Under the rear cover of a servo motor, two small panel sockets need a holder so that the resolver and the winding's thermistors can be unplugged for service. Their bodies are 10 x 8 mm and 7 x 4.5 mm, they clip into sheet 1.5 mm thick, and they are pushed in square to it, with plugging forces of 20 N and 10 N. The holder stands on a pad with one M4 thread, 34 mm from the motor's axis, in a ring-shaped space between 23.5 and 44 mm from that axis (42 mm from 21 mm above the pad), with 34 mm of height over the pad; it is dry there and up to about 105 C, and 1,500 are needed a year.

The ring-shaped space is narrow but tall, so the sockets go one above the other on an upright, with a foot for the screw. That is one bend in 1.5 mm sheet, the thickness the sockets clip into. Galvanised steel needs no coating afterwards, and laser and brake need no tool of their own.

The bracket is 16 mm wide and 29 mm high, with a 16 mm foot. The larger socket sits low, centred 11 mm above the pad, where its 20 N has the short lever. The smaller is at 23.5 mm. Both windows have 0.1 mm of play all round, and 6 mm of sheet between them leaves room for the lower plug's latch.

The weakest place is beside the lower window, where 5.8 mm of width remains. There 10 N on the upper plug makes about 76 MPa. The free corners are rounded by 2 mm, to spare the leads.

The model, in FreeCAD:

```python
"""Plug bracket. An angle whose upright, in the plane y = 0, takes the two inner sockets.

The origin lies on the pad, 32.5 mm from the motor's axis. X points away from that axis, and Z up from the pad.
"""

import FreeCAD as App
import Part
from FreeCAD import Vector

ROOT_R = 2
CLEARANCE = {2.5: 2.9, 4: 4.5, 5: 5.5}
BRACKET_W, BRACKET_T, BRACKET_FOOT, BRACKET_H = 16, 1.5, 16, 29
BRACKET_SCREW_AT = 10  # from the upright's face
RESOLVER_PLUG = (10, 8, 11)  # width, height, and the middle's height over the pad
THERMISTOR_PLUG = (7, 4.5, 23.5)
PLUG_PLAY = 0.1
COVER_SCREW = 4


def edges_at(shape, *centres):
    return [e for e in shape.Edges if any(e.CenterOfMass.isEqual(c, 1e-4) for c in centres)]


angle = [(-BRACKET_FOOT, 0), (0, 0), (0, BRACKET_H), (-BRACKET_T, BRACKET_H), (-BRACKET_T, BRACKET_T), (-BRACKET_FOOT, BRACKET_T)]
profile = Part.makePolygon([Vector(-BRACKET_W / 2, y, z) for y, z in angle + angle[:1]])
bracket = Part.Face(profile).extrude(Vector(BRACKET_W, 0, 0))
bracket = bracket.makeFillet(2 * BRACKET_T, edges_at(bracket, Vector(0, 0, 0)))
bracket = bracket.makeFillet(BRACKET_T, edges_at(bracket, Vector(0, -BRACKET_T, BRACKET_T)))

corners = []
for x in (-BRACKET_W / 2, BRACKET_W / 2):
    corners.append(Vector(x, -BRACKET_T / 2, BRACKET_H))
    corners.append(Vector(x, -BRACKET_FOOT, BRACKET_T / 2))
bracket = bracket.makeFillet(ROOT_R, edges_at(bracket, *corners))

for width, height, level in (RESOLVER_PLUG, THERMISTOR_PLUG):
    w, h = width + 2 * PLUG_PLAY, height + 2 * PLUG_PLAY
    bracket = bracket.cut(Part.makeBox(w, BRACKET_T, h, Vector(-w / 2, -BRACKET_T, level - h / 2)))
bracket = bracket.cut(Part.makeCylinder(CLEARANCE[COVER_SCREW] / 2, BRACKET_T, Vector(0, -BRACKET_SCREW_AT, 0)))

result = bracket
Part.show(result)
```
